- One of two identical level supports that hold an upright felt pen in a drawing robot and set it fore and aft.
- Datum: the pen's axis; distances forward of it.
- Pen: 12 mm diameter, pulled forward into the support by a rubber ring, 3 N per support.
- Carrier: a 3 mm upright plate, rear face 16.8 forward. It has two openings 3.5 wide and 3.2 high, centred 4.65 either side, in which the support slides.
- An M3 screw through the carrier, on the centre line, pushes the support rearward; its tip is 12.3 forward.
- A 3 mm upright spine on the centre line joins the two supports. It fills the space from 7 to 9.5 forward and is notched from 9.5 to 12.3.
- Joined by hand, without glue.
- 6,000 a year.

A pen is located best by two lines of contact, so the jaw has a 90 degree V. Its faces touch a 12 mm pen 4.2 mm either side of the centre.

Two legs, each 3.3 mm wide, run forward through the carrier's openings. They stand 1.7 mm proud of its front face, so the jaw can move rearward and stay guided. Their tips are chamfered 0.6 mm for entry.

Between the legs a web 2.8 mm deep takes the screw's tip. A 2.91 mm slot behind it grips the spine as a cross lap. That web is the weakest section. The pen pushes each V face with 1.5 N forward and 1.5 N sideways, which bends the web with 1.5 x (4.2 + 6.7) = 16 N mm, or 16 / 3.9 = 4 MPa.

MDF of 3 mm carries that easily, and the jaw can be laser-cut from the gaps between larger pieces on the same sheet.

CAD program (CadQuery, mm):

```python
"""Cradle jaw. The pen's axis is the origin; x points to the rear, so distances forward are negative."""

import math
import cadquery as cq

T = 3  # white-faced MDF
GRIP = 0.09  # fixed slots are this much tight
SLOT = T - GRIP
PEN_D = 12
JAW_VEE = -PEN_D / 2 / math.sin(math.radians(45))
JAW_TIP_X, JAW_TIP_HALF, JAW_HALF, JAW_SHOULDER_X = -0.5, 8.8, 6.3, -9
JAW_WEB_X, JAW_LEG_X, JAW_GAP = (-12.3, -9.5), -21.5, 6

slot = (
    cq.Workplane("XY", origin=(JAW_WEB_X[1], 0, 0))
    .box(-JAW_WEB_X[1], SLOT, T, centered=(False, True, False))
)

jaw = (
    cq.Workplane("XY")
    .polyline([
        (JAW_VEE, 0), (JAW_TIP_X, JAW_TIP_X - JAW_VEE), (JAW_TIP_X, JAW_TIP_HALF), (JAW_SHOULDER_X, JAW_HALF),
        (JAW_LEG_X, JAW_HALF), (JAW_LEG_X, JAW_GAP / 2), (JAW_WEB_X[0], JAW_GAP / 2), (JAW_WEB_X[0], 0),
    ])
    .close()
    .extrude(T)
    .edges("|Z").edges("<X").edges(">Y").chamfer(0.6)
    .mirror("XZ", union=True)
    .cut(slot)
)

result = jaw
```
